- This small piece turns a drone's round lid into line as it is lowered, so that the lid meets its latches.
- Datum: the centre of the sphere, 119 mm in radius, that forms the lid's inner face.
- The key points inward along a horizontal radius, 25.5 mm above that centre. One sits on each side.
- It drops into an upright fork on the body. The fork is 2.4 mm thick, with its outer face 113.6 mm from the vertical axis at the key's final height, leaning inward by 16° as it rises. Its slot is 5.4 mm wide and widens upward.
- Nothing may pierce the lid's skin, which is thin polycarbonate.
- Load: about 20 N sideways at the fork, from a hand twisting the lid.
- 120 a year, for outdoor use.

The slot asks for a round peg that slides in from above: 5 mm in diameter, with 0.4 mm of play. It ends 106 mm from the axis, about 5 mm past the fork's inner face, so a lid that sits off centre still engages.

Since the skin can't be pierced, the peg stands on a bonded foot. This is 11 mm in diameter and 1.2 mm thick, and its back follows the 119 mm sphere, so the glue film is even. The foot stays about 1 mm clear of the fork at its lower edge, where they are closest.

With 20 N some 2.7 mm from the foot, the peg bends at 20 × 2.7 / 12.3 = 4 MPa, which is little for PA12. It is laser-sintered with the peg lying down, so that the layers run along it. A 0.5 mm chamfer takes the sharp edge off the tip; it is the slot's widening mouth that guides the peg in.

The model, in build123d:

```python
"""Canopy key. A peg on a foot, bonded inside the canopy while that is latched, so that the fork places it.
The datum, the sphere's centre, lies at (0, 0, 294); x points outward along the peg, z up."""

from build123d import *

SHELL_WALL = 1
FLANK_R, FLANK_CENTRE_Z = 120, 294
KEY_D = 5
KEY_Z = 319.5
KEY_R = 106
KEY_FOOT = (11, 1.2)
UP = (Align.CENTER, Align.CENTER, Align.MIN)
CUT = Mode.SUBTRACT


def rod(a, b, d, mode=Mode.ADD):
    way = Vector(b) - Vector(a)
    with Locations(Plane(a, z_dir=way)):
        Cylinder(d / 2, way.length, align=UP, mode=mode)


(foot, thick), skin = KEY_FOOT, FLANK_R - SHELL_WALL
with BuildPart() as key:
    rod((KEY_R, 0, KEY_Z), (FLANK_R, 0, KEY_Z), foot)
    with Locations((0, 0, FLANK_CENTRE_Z)):
        Sphere(skin - thick, rotation=(0, 0, 180), mode=CUT)
    rod((KEY_R, 0, KEY_Z), (FLANK_R, 0, KEY_Z), KEY_D)
    chamfer(key.edges().sort_by(Axis.X)[0], 0.5)
    with Locations((0, 0, FLANK_CENTRE_Z)):
        Sphere(skin, rotation=(0, 0, 180), mode=Mode.INTERSECT)

result = key.part
```
